A landing leg slopes outward at 45° from an aircraft's duct, and this piece joins its 5 mm carbon tube to the duct. The duct has a lug 18 wide with an M3 cross bolt, the datum; the lug's underside is 4 below the bolt and its outer face 4.7 outward. Its lower outer corner is cut off square to the leg, 2.7 along the leg from the bolt, and beside the lug the duct's wall is 5.1 inward of the bolt. From the lug two prongs with an 8.5 gap run 16.5 along the leg, counted from the bolt, tapering from 18 to 13.6 over both and from 10.2 to 5 in depth. The foot, 107.5 below and 107.5 outward of the bolt, takes 10 N upward on landing. The leg must go on along its own axis and come off with one bolt, and four are needed a year.

The foot turns the leg about its bolt with 10 N x 107.5 mm = 1,075 N mm, and something must stop it. Against the lug's cut corner the lever would be 4.7 x √2 - 2.7 = 3.95 mm at best, and the force 272 N. Two blind pockets therefore take the prongs and bear only near their tips, 15 mm from the bolt, which makes it 72 N. Everywhere else the pockets stand clear, so the contact cannot wander toward the bolt.

The tube sits between the pockets in a seat 5.2 mm wide, for adhesive, and 13.5 mm deep. The landing presses on it with about 6 x 1,000 / (5 x 13.5²) = 6.6 MPa.

Two cheeks, 2.25 mm thick, straddle the lug. The bolt hole is 3.1 mm, to be cleared by drill together with the lug while the prongs are seated.

In filament, the cheeks would be pulled across their layers if printed upright, and the pockets would need supports if printed on a side, so the piece is PA12 from powder. The outside tapers from 23 to 16.5 mm in width.

The model, in build123d:

```python
"""Leg socket. The bolt is on the y axis and the leg runs toward -z. The tips of the lug's prongs seat at the ends of two pockets and take the landing; the lug's corner stands clear.

The bolt is a close pin: its hole is cleared with a drill through cheeks and lug together, with the prongs seated."""

from build123d import *

LEAD_IN = 0.4
PLAY, SLIDE, PUSH = 0.3, 0.5, 0.2  # PLAY: round the lug and the prongs' roots, a side; SLIDE: in width, shared by both sides; PUSH: in depth, all on one side of the prongs
DUCT_FOOT = 103.5
RAIL_W = 18
LUG_HALF = 4.7
BOLT_Z = 107.5
BOLT_HOLE = 3.1
LEG_ANGLE = 45
TUBE_START = 4
TUBE_SEAT = 5.2
SOCKET_W = 23
SOCKET_ROWS = [(-1, 11, SOCKET_W, 2), (5.5, 14, SOCKET_W, 2), (17.5, 10, 16.5, 2)]  # along the leg, depth, width, facet
PRONG_ROWS = [(0, 10.2, RAIL_W), (8, 7.4, RAIL_W), (13.5, 5, 15.2), (16.5, 5, 13.6)]  # along the leg, depth, width over both: the lug's prongs inside the socket; the last stretch is the leg's stop
POCKET_PLAY = (2 * PLAY + PUSH, 2 * PLAY + PUSH, PUSH, PUSH)  # in depth, at each row: only the tips bear
PRONG_GAP, LUG_NOSE = 8.5, 2.7  # between the prongs the lug ends this far along the leg, and leaves room for the tube's seat
OVER = Rot(180, 0, 0)


def faceted(along, depth, width, facet):
    """An eight-sided section square to a leg, which runs toward -z."""
    with BuildSketch(Plane.XY.offset(-along)) as section:
        Rectangle(depth, width)
        chamfer(section.vertices(), facet)
    return section.sketch


def prongs(rows, gap):
    """Two tapering prongs, one on each side of a leg's tube; the leg runs toward -z."""
    with BuildPart() as pair:
        for along, depth, width in rows:
            with BuildSketch(Plane.XY.offset(-along)):
                with Locations((0, gap / 2)):
                    Rectangle(depth, (width - gap) / 2, align=(Align.CENTER, Align.MIN))
        loft(ruled=True)
        mirror(about=Plane.XZ)
    return pair.part


upright = Rot(0, LEG_ANGLE, 0)
pockets = [(along, depth + play, width + SLIDE) for (along, depth, width), play in zip(PRONG_ROWS, POCKET_PLAY)]
with BuildPart() as socket:
    loft([faceted(*row) for row in SOCKET_ROWS], ruled=True)
    Cylinder(LUG_HALF, SOCKET_W, rotation=(90, 0, 0))
    with BuildPart(mode=Mode.SUBTRACT):  # the lug's room
        with Locations(upright * Pos(LUG_HALF + PLAY, 0, DUCT_FOOT - BOLT_Z - PLAY)):
            Box(20, RAIL_W + SLIDE, 20, align=(Align.MAX, Align.CENTER, Align.MIN))
        split(bisect_by=Plane.XY.offset(-LUG_NOSE - PLAY), keep=Keep.TOP)
    with Locations((PUSH / 2, 0, 0)):  # the play at the tips lies above them
        add(prongs(pockets, PRONG_GAP - SLIDE), mode=Mode.SUBTRACT)
    with Locations(upright * Pos(-LUG_HALF, 0, 0)):
        Box(10, 2 * SOCKET_W, 30, align=(Align.MAX, Align.CENTER, Align.CENTER), mode=Mode.SUBTRACT)
    Cylinder(BOLT_HOLE / 2, SOCKET_W, rotation=(90, 0, 0), mode=Mode.SUBTRACT)
    end = SOCKET_ROWS[-1][0]
    with Locations(Pos(0, 0, -end) * OVER):
        CounterSinkHole(TUBE_SEAT / 2, TUBE_SEAT / 2 + LEAD_IN, end - TUBE_START, 90)

result = socket.part
```
